- A servo lies in an open trough on a small robot arm. This part closes the trough, so that the servo can't twist out.
- Datum: the servo's output axis, midway between its horn faces; lengths run toward the tail.
- Trough: from 16.3 to 44.3 along, 46 mm wide, its back 16.9 from the axis and its open rim 6.5 on the other side. Past the servo's tail a block 30.8 wide stands out of the rim, to 12.15 from the axis. The part slides on lengthways; then the servo slides in, tail first.
- Servo: 24.7 wide, tail at 35.1, covers 15.6 (output side) and 16.4 from the middle. A ridge 14 wide on the output side reaches 16.7; one 18.2 wide on the other reaches 18.1, from 17 to 29.5 along. Two 2 mm tapping screws, 6 long, enter on the open side, 10.25 from the axis, at 29 along on the output side and 32.8 on the other. Two more, as far from the axis toward the trough's back, hold the servo to the trough and are driven through this part's side walls.
- Two plugs stand out on the non-output side, 14 along.
- Load: 2.94 N m on the servo case.
- A flat three-wire cable passes and needs holding.
- 1,000 a year; indoors.

The servo's torque tries to lever its case out of the trough, so a closed ring suits better than a screwed lid. The torque acts on 18.8 mm of seated case, which gives at least 2.94 / 0.0188 = 156 N at its ends. Spread over both side walls, 2.55 mm thick and 28 mm long, that is about 1.1 MPa. Bending counts for more: on the open side a wall just as thick spans 32.4 mm across the servo, between the thick corners. With its ends held and the load spread over the span, it takes 156 × 32.4 / 12 = 421 N mm. The 12 mm of its length nearest the loaded end may be taken to carry that, but at the plugs' end their notch cuts the first 2.1 mm free from one corner. The other 9.9 mm then bear 421 / (9.9 × 2.55² / 6) = 39 MPa, against some 50 MPa for PLA along its layers. So it holds at stall, by a factor of about 1.3.

I print it in PLA, standing on a rim, so that the layers run round the ring and carry this pull along their length.

It slides over the trough with 0.25 mm of play a side. On the open side its inner corners fill in as far as the servo and take the two screws. The outer corners there are bevelled by about 7 mm.

One end is notched for the plugs. Two small hooks on a bevel hold the cable, and square holes go through the back.

The model, in build123d:

```python
"""Shoulder sleeve."""

from build123d import *

WRIST_RISE = 5.2
THROUGH = 60  # length of a cut that runs out of its piece
SERVO_NOSE, SERVO_TAIL, SERVO_WIDTH = -10.1, 35.1, 24.7
COVER_TOP = 15.6
COVER_BOTTOM = -16.4
TOP_RIDGE_Z, TOP_RIDGE_WIDTH = 16.7, 14
REAR_RIDGE_Z, REAR_RIDGE_WIDTH, REAR_RIDGE_X = -18.1, 18.2, (17, 29.5)
FIXING_Y = 10.25
FIXING_TOP = 29
FIXING_REAR = 32.8
M2_HOLE, M2_SINK, M2_FLOOR = 2.2, 4.2, 1.8  # leaves two diameters of thread in the plastic
FIT, SLIDE, LEAD_IN = 0.2, 0.25, 0.5  # a side, in servo pockets and in sleeves
FORK_R = 11.7
VENT, VENT_PITCH = 4.6, 8.8
CLIP_LENGTH, CLIP_FOOT = 10.2, 7.5
CLIP_HOOK = (5, 4), (0.9, 4), (0.9, 2.6), (3.3, 2.6), (3.9, 2)
SEAT_START, SEAT_END, SEAT_HALF, SEAT_R = 16.3, 44.3, 23, 3
SEAT_FLOOR, SEAT_RIM = WRIST_RISE + FORK_R, WRIST_RISE - FORK_R
SLEEVE_WALL, SLEEVE_BEVEL = 2.8, 7.3
SHOULDER_SLEEVE_BACK = -15.1
SLEEVE_VENTS = (25.2, 35.3)
SLEEVE_CLIP = 25
SOCKET_NOTCH = 18.4
FLIP = Rot(180, 0, 0)
UP = (Align.CENTER, Align.CENTER, Align.MIN)


def both_sides(half):
    """A closed outline from its half at +y."""
    return [*half, *[(x, -y) for x, y in reversed(half) if y]]


def teardrop(d, point):
    """A hole that prints without support, its point at that angle; round if there is none."""
    with BuildSketch() as shape:
        Circle(d / 2)
        if point is not None:
            Rectangle(d / 2, d / 2, rotation=point - 45, align=(Align.MIN, Align.MIN))
    return shape.sketch


def screw_hole(d, sink, floor, point):
    """A counterbored hole that runs up from the clamped face at z = 0."""
    with BuildPart() as hole:
        Cylinder(d / 2, floor, align=UP)
        extrude(Pos(0, 0, floor) * teardrop(sink, point), THROUGH / 2)
    return hole.part


def fixing_places(rear=True):
    """Where the tapping screws meet the servo's covers, z pointing out."""
    top = [Pos(FIXING_TOP, y, COVER_TOP + FIT) for y in (FIXING_Y, -FIXING_Y)]
    return top + [Pos(FIXING_REAR, y, COVER_BOTTOM - FIT) * FLIP for y in (FIXING_Y, -FIXING_Y) if rear]


def fixing_holes(point, rear=True):
    with BuildPart() as holes:
        for k, place in enumerate(fixing_places(rear)):
            with Locations(place):
                add(screw_hole(M2_HOLE, M2_SINK, M2_FLOOR, point if k < 2 or point is None else -point))
    return holes.part


def servo_outline(play, rear_ridge=True):
    """The corners (y, z) of the servo seen from its tail, with play all round."""
    side, top, rear = SERVO_WIDTH / 2 + play, TOP_RIDGE_WIDTH / 2 + play, REAR_RIDGE_WIDTH / 2 + play
    half = [(top, TOP_RIDGE_Z + play), (top, COVER_TOP + play), (side, COVER_TOP + play), (side, COVER_BOTTOM - play)]
    if rear_ridge:
        half += [(rear, COVER_BOTTOM - play), (rear, REAR_RIDGE_Z - play)]
    return [*half, *[(-y, z) for y, z in reversed(half)]]


def servo_section(play, rear_ridge=True):
    with BuildSketch(Plane.YZ) as section:
        Polygon(*servo_outline(play, rear_ridge), align=None)
    return section.sketch


def servo_mouth(x, way=1, slope=0):
    """The lead-in of a pocket whose rim lies at x, and moves by slope for each mm of y; way: along x, into the pocket."""
    rims = [Wire.make_polygon([(x + way * depth + slope * y, y, z) for y, z in servo_outline(FIT + LEAD_IN - depth)]) for depth in (-LEAD_IN, LEAD_IN)]
    with BuildPart() as mouth:
        loft([Face(rim) for rim in rims], ruled=True)
    return mouth.part


def servo_pocket(mouth):
    """The room for a servo that slides in tail first, with a lead-in at x = mouth."""
    with BuildPart() as pocket:
        extrude(Pos(SERVO_TAIL, 0, 0) * servo_section(FIT, False), SERVO_TAIL - SERVO_NOSE, (-1, 0, 0))
        extrude(Pos(REAR_RIDGE_X[1] + FIT, 0, 0) * servo_section(FIT), SERVO_TAIL - SERVO_NOSE, (-1, 0, 0))
        if mouth is not None:
            add(servo_mouth(mouth))
    return pocket.part


def cable_clip(length=CLIP_LENGTH, foot=CLIP_FOOT, root=1):
    """Two facing hooks on the face z = 0, for a flat cable that runs along x."""
    with BuildPart() as clip:
        with BuildSketch(Plane.YZ) as hook:
            Polygon((foot, -root), (foot, 0), *CLIP_HOOK, (CLIP_HOOK[-1][0], -root), align=None)
            fillet(hook.vertices().group_by(Axis.Y)[-1], 0.6)
            mirror(about=Plane.YZ)
        extrude(amount=length / 2, both=True)
    return clip.part


def vents(columns, rows, row_pitch=VENT_PITCH, column_pitch=VENT_PITCH):
    with BuildSketch() as grid:
        with GridLocations(row_pitch, column_pitch, rows, columns):
            RegularPolygon(VENT / 2, 4)
    return grid.sketch


def socket_notch(open_back=True):
    """Clears the plugs at the servo's idler side."""
    half = [(0, SERVO_WIDTH / 2), (SEAT_START, SERVO_WIDTH / 2), (SOCKET_NOTCH, FIXING_Y)]
    with BuildPart() as notch:
        with BuildSketch(Plane.XY.offset(COVER_BOTTOM + 1)):
            Polygon(*([*half, (SOCKET_NOTCH, -THROUGH / 3), (0, -THROUGH / 3)] if open_back else both_sides(half)), align=None)
        extrude(amount=-THROUGH / 3)
    return notch.part


def sleeve(back, clip):
    """A collar round seat and servo; its inner corners reach the servo and take two of the screws."""
    half, floor = SEAT_HALF + SLEEVE_WALL, SEAT_FLOOR + SLEEVE_WALL
    with BuildPart() as collar:
        with BuildSketch(Plane.YZ.offset(SEAT_START)) as section:
            Polygon(*both_sides([(back, half - SLEEVE_BEVEL + 1), (back + SLEEVE_BEVEL, half), (floor, half)]), align=None)
            fillet(section.vertices().group_by(Axis.X)[-1], SEAT_R + SLEEVE_WALL)
            fillet(section.vertices().group_by(Axis.X)[0], SEAT_R)
        extrude(amount=SEAT_END - SEAT_START)
        chamfer(collar.edges().filter_by(lambda e: e.bounding_box().size.X < FIT), LEAD_IN)
        with BuildSketch(Plane.YZ.offset(SEAT_START)) as room:
            Polygon(*both_sides([(SEAT_RIM - SLIDE, SEAT_HALF + SLIDE), (SEAT_FLOOR + SLIDE, SEAT_HALF + SLIDE)]), align=None)
            fillet(room.vertices().group_by(Axis.X)[-1], SEAT_R)
        extrude(amount=SEAT_END - SEAT_START, mode=Mode.SUBTRACT)
        chamfer(collar.faces().sort_by(Axis.X)[-1].inner_wires()[0].edges(), LEAD_IN)
        extrude(servo_section(FIT, False), SEAT_END, (1, 0, 0), mode=Mode.SUBTRACT)
        add(clip)
        for cut in (servo_pocket(SEAT_START), fixing_holes(180)):
            add(cut, mode=Mode.SUBTRACT)
        face = Plane((sum(SLEEVE_VENTS) / 2, SEAT_FLOOR, 0), (1, 0, 0), (0, 1, 0))
        extrude(face * vents(4, 2, SLEEVE_VENTS[1] - SLEEVE_VENTS[0]), 2 * SLEEVE_WALL, mode=Mode.SUBTRACT)
    return collar.part


outward = Vector(0, 1 - SLEEVE_BEVEL, -SLEEVE_BEVEL)
corner = Vector(SLEEVE_CLIP, SHOULDER_SLEEVE_BACK + SLEEVE_BEVEL / 2, (SLEEVE_BEVEL - 1) / 2 - SEAT_HALF - SLEEVE_WALL)
clip_at = Plane(corner, Vector(1, 0, 0).cross(outward), outward).location * Rot(0, 0, 15)
with BuildPart() as collar:
    add(sleeve(SHOULDER_SLEEVE_BACK, clip_at * cable_clip(5, 5.8)))
    add(socket_notch(), mode=Mode.SUBTRACT)

result = collar.part
```
